Design the foot of a gantry's upright. It spreads the load, lets the fitter level the frame and ties it to the floor.

- Upright: square tube, 200 mm outside with 12 mm corners and 6 mm wall, standing on the foot's middle.
- The upright starts 20 mm above the floor when the foot lies flat.
- The concrete may be 15 mm out of level. Levelling must be possible from above with the upright in place.
- The site drills its own M16 anchors through the foot after levelling.
- Loads: 5 kN down, and a tilting moment of 0.95 kN·m when carriages brake.
- Dry indoor floor. Two per machine, 120 a year.

A 20 mm S235 plate fills the height given and is thick enough to hold the levelling screws itself: an M16 thread gets ten turns in it, so no nuts have to be welded on.

The plate is 290 mm square. Its four threads sit at the corners, 115 mm from both centre lines, where a spanner reaches them outside the tube. The worst screw carries 5 / 4 + 0.95 / (2 x 0.23) = 3.3 kN. That bends the corner about 26 mm beyond the tube's edge, at roughly 9 MPa.

The anchors go between the screws. Four 18 mm holes lie on the centre lines, 122 mm out, which leaves 13 mm between hole and tube for the weld. A fifth hole is in the middle.

The screws' 3.3 kN leaves out the anchors' pull. An M16 anchor tightened to 100 N·m pulls with about 100 / (0.2 x 0.016) = 31 000 N, and as drawn only the screws bear against it. Some 34 kN on a 14 mm screw tip is over 200 MPa, which crushes the concrete, so the foot alone does not spread this load. Once the frame is level, slotted steel packers 60 mm square must fill the gap under the plate at each anchor before it is tightened. They bring the pressure down to about 11 MPa.

The outline is laser cut with 10 mm corners. The anchor holes are then drilled and the screw holes tapped.

CAD program (FreeCAD, mm):

```python
"""Post base."""

import FreeCAD as App
import Part
from FreeCAD import Vector

BASE_T = 20
ANCHOR = 18
POST_BASE, POST_LEVEL, POST_ANCHOR = 290, 115, 122
POST_LEVELS = [(x, y) for x in (-POST_LEVEL, POST_LEVEL) for y in (-POST_LEVEL, POST_LEVEL)]
POST_ANCHORS = [(0, 0), (POST_ANCHOR, 0), (0, POST_ANCHOR), (-POST_ANCHOR, 0), (0, -POST_ANCHOR)]


def holes(spots, d, depth):
    return [Part.makeCylinder(d / 2, depth, Vector(x, y, 0)) for x, y in spots]


def plate(length, width, thickness, corner=3):
    box = Part.makeBox(length, width, thickness, Vector(-length / 2, -width / 2, 0))
    uprights = [e for e in box.Edges if e.BoundBox.ZLength > thickness / 2]
    return box.makeFillet(corner, uprights)


p = plate(POST_BASE, POST_BASE, BASE_T, 10)
p = p.cut(holes(POST_LEVELS, 16, BASE_T))
p = p.cut(holes(POST_ANCHORS, ANCHOR, BASE_T))

result = p
Part.show(result)
```
